Please design the plate that closes the front of a pallet truck's welded steel drive frame and carries its charging contact.

Heights are from the floor, sideways distances from the centre line. The frame's side plates have their inner faces at ±160, and the base plate's top is at 47. The wall's rear face is 424 mm ahead of the back of the truck's rear housing, from which the forks reach backward.

An insulating block, 144 wide and from 62 to 160 high, sits on the front, held by M6 screws at ±52, height 111. Two live studs reach 5.4 mm behind the block's back: minus at 40 left, height 82, and plus at 40 right, height 140. A plate screw sits at the same distance on the other side of each, and should stay reachable. The 6 mm leads leave outward.

Behind the wall come an insulating cover, 170 × 98, centred at height 111 with M4 screws at ±77, and a clip for each lead near ±133, height 172. Dry indoor use, light docking push. 300 a year.

The wall has to hold the block firmly and keep steel away from the live studs. I cut it from 6.35 mm S355 by laser and weld it to the base plate and both sides. It is 320 wide and 137 high.

The studs end inside the wall's thickness, so each gets a slot 26 high and 180 long. The lower slot runs from 55 right to 125 left, and the upper one is its mirror image. The long end passes 40 mm beyond the cover's edge, where the lead comes out. The short end uncovers the plate's other screw.

A 32 mm web remains between the slots. It takes the two M6 threads for the block and two M4 threads at ±77 for the cover. Two more M4 threads at ±133, height 172, hold the lead clips. All threads are tapped straight into the plate, so there are no loose nuts to reach behind the wall.

CAD program (build123d, mm):

```python
"""Front wall."""

from build123d import *

T6 = 6.35
T19 = 19.05
SIDES = (-1, 1)  # right, left
GROUND_GAP, SKIRT_TOP = 28, 190
BASE_TOP = GROUND_GAP + T19
CHEEK_Y = 160
FRONT_WALL_X = 424
CHARGE_Z = (62, 160)
CONTACT_Z = (82, 140)
CHARGE_SCREW_Y = 52
TERMINAL_SIDES = (1, -1)  # minus, below, leaves to the left and plus to the right, so that no lead crosses the wheel's well
TERMINAL_WAY = 26
TERMINAL_SLOT = (-55, 125)
TERMINAL_COVER_SCREW_Y = 77
LEAD_CLIP_AT = (144, 172)
LEAD_CLIP_REACH = 11
CUT = Mode.SUBTRACT


def holes(d, points):
    with Locations(*points):
        Circle(d / 2, mode=CUT)


def shape(*corners):
    """A face through corners (u, v), or (u, v, radius) where they are rounded."""
    with BuildSketch() as sketch:
        area = sum(a[0] * b[1] - a[1] * b[0] for a, b in zip(corners, corners[1:] + corners[:1]))
        Polygon(*[c[:2] for c in (corners if area > 0 else corners[::-1])], align=None)
        for u, v, radius in (c for c in corners if len(c) > 2):
            fillet(sketch.vertices().sort_by_distance((u, v, 0))[0], radius)
    return sketch.face()


def both_sides(*corners, axis=0):
    """The corners, and back through their mirror images."""
    return *corners, *[tuple(-c if k == axis else c for k, c in enumerate(corner)) for corner in corners[::-1]]


TERMINAL_COVER_SCREWS = [(s * TERMINAL_COVER_SCREW_Y, sum(CHARGE_Z) / 2) for s in SIDES]

with BuildPart() as wall:
    with BuildSketch(Plane.YZ.offset(FRONT_WALL_X)):
        add(shape(*both_sides((CHEEK_Y, BASE_TOP), (CHEEK_Y, SKIRT_TOP - 6))))
        with Locations(*[(s * sum(TERMINAL_SLOT) / 2, z) for s, z in zip(TERMINAL_SIDES, CONTACT_Z)]):  # room for the terminals and their cables
            SlotOverall(TERMINAL_SLOT[1] - TERMINAL_SLOT[0], TERMINAL_WAY, mode=CUT)
        holes(6, [(s * CHARGE_SCREW_Y, sum(CHARGE_Z) / 2) for s in SIDES])
        holes(4, TERMINAL_COVER_SCREWS + [(s * (LEAD_CLIP_AT[0] - LEAD_CLIP_REACH), LEAD_CLIP_AT[1]) for s in SIDES])
    extrude(amount=T6)

result = wall.part
```
